In a belt idler, two ball bearings of 5 x 13 x 4 mm sit on a fixed 5 mm pin, with 8 mm between their facing sides; this part keeps their inner rings apart. The inner rings are 7.6 mm across outside, and the outer rings, which turn with the idler, begin at 8 mm. A screw in the pin's end may clamp the stack with up to 1.5 kN. Three idlers in each machine make 900 pieces a year, and the space is closed and dry.

Only the inner rings may be touched, since the outer ones turn. An outside diameter of 7 mm stays 0.3 mm inside the inner rings' edge all round and 0.5 mm away from the outer rings. The bore is 5.1 mm, so the sleeve drops over the pin without a fit to hold.

That leaves a ring of π/4 × (7² − 5.1²) = 18 mm². If the sleeve takes the whole clamping force, it sees 1,500 / 18 = 83 MPa, well inside what 6061-T6 stands, so steel isn't needed.

Length is the one size that matters: 8 mm, with square ends, or the bearings would be preloaded or left loose. The sleeve is drilled and parted from bright bar, then faced to length.

The part in build123d (millimetres):

```python
"""Idler sleeve. Spaces the inner rings of the idler's bearings."""

from build123d import *

PULLEY_W = 16
IDLER_BEARING = (5, 13, 4)
IDLER_SHOULDER = 2
IDLER_PIN = 7
IDLER_RIM = 1
IDLER_H = PULLEY_W + 2 * IDLER_RIM
IDLER_GAP = IDLER_H - IDLER_SHOULDER - 2 * IDLER_BEARING[2]
d = IDLER_PIN
bore = IDLER_BEARING[0] + 0.1
length = IDLER_GAP

with BuildPart() as part:
    with BuildSketch():
        Circle(d / 2)
        Circle(bore / 2, mode=Mode.SUBTRACT)
    extrude(amount=length)

result = part.part
```
